- Carries the gripper's air and signal gear on the side of a robot's elbow.
- Datum: centre of a round milled pad, 124 mm across, with a 90 mm hand hole that has to be shut. Four M5 threads on a 108 mm circle at 70°, 110°, 250° and 290°.
- Control box, 78 x 168 mm, centred at (−5, 0): M3 at ±31 x ±76 from its middle. Inside it a circuit board on standoffs with M3 studs 6 mm long, at ±20 x ±40.
- Ejector, 22 x 150 mm, centred at (−61, −8): two M3, 110 mm apart lengthwise.
- Valve, 36 x 56 mm, centred at (66, −15): two M3 at x 70, 40 mm apart.
- Everything together weighs well under 1 kg but is swung about quickly.
- Dry, dusty air. Make 40 a year.

One flat plate can close the hand hole and hold all four devices, so they sit close together. It is laser-cut from 5052 sheet. The twelve M3 holes are too small to laser cleanly in 6 mm, so they are drilled 2.5 mm and tapped.

Thickness follows from the threads. The standoffs' studs are 6 mm long and some of them stand over the pad, so in 6 mm they end flush and the plate still lies flat. Every screw and stud has at least eight turns of M3 in the aluminium, plenty for devices this light.

The outline keeps close to the gear: 112 x 172 mm under ejector and box, then a narrower tongue, 88 mm wide, that reaches to x 92 for the valve. Corners are rounded by 6 mm.

The four M5 holes fall inside the control box but just beyond the board's ends. The plate is therefore screwed down first, and its screws are out of sight afterwards.

CAD program (CadQuery, mm):

```python
"""Valve plate."""

import math
import cadquery as cq

CLEAR = {3: 3.4, 4: 4.5, 5: 5.5, 6: 6.6, 8: 9, 10: 11, 12: 13.5}


def polar(radius, angle):
    return radius * math.cos(math.radians(angle)), radius * math.sin(math.radians(angle))


def grid(xs, ys):
    return [(x, y) for x in xs for y in ys]


def both(size):
    return -size, size


VALVE_PLATE = 6
VALVE_PLATE_OUTLINE = [(-74, -86), (38, -86), (38, -44), (92, -44), (92, 44), (38, 44), (38, 86), (-74, 86)]
VALVE_BOX_X = -5
VALVE_BOX_SCREWS = grid(both(31), both(76))
TOOL_BOARD_SCREWS = grid(both(20), both(40))
EJECTOR_AT = (-61, -8)
EJECTOR_SCREWS = grid([0], both(55))
VALVE_AT = (66, -15)
VALVE_SCREWS = grid([4], both(20))

VALVE_PLATE_SCREWS = [polar(54, angle) for angle in (70, 110, 250, 290)]
VALVE_PLATE_HOLES = [(x + at[0], y + at[1]) for at, points in (
    ((VALVE_BOX_X, 0), VALVE_BOX_SCREWS), ((VALVE_BOX_X, 0), TOOL_BOARD_SCREWS), (EJECTOR_AT, EJECTOR_SCREWS), (VALVE_AT, VALVE_SCREWS))
    for x, y in points]

result = (
    cq.Workplane("XY")
    .polyline(VALVE_PLATE_OUTLINE).close()
    .extrude(VALVE_PLATE)
    .edges("|Z").fillet(6)
    .faces(">Z").workplane(origin=(0, 0, 0))
    .pushPoints(VALVE_PLATE_SCREWS).hole(CLEAR[5])
    .pushPoints(VALVE_PLATE_HOLES).hole(3)
)
```
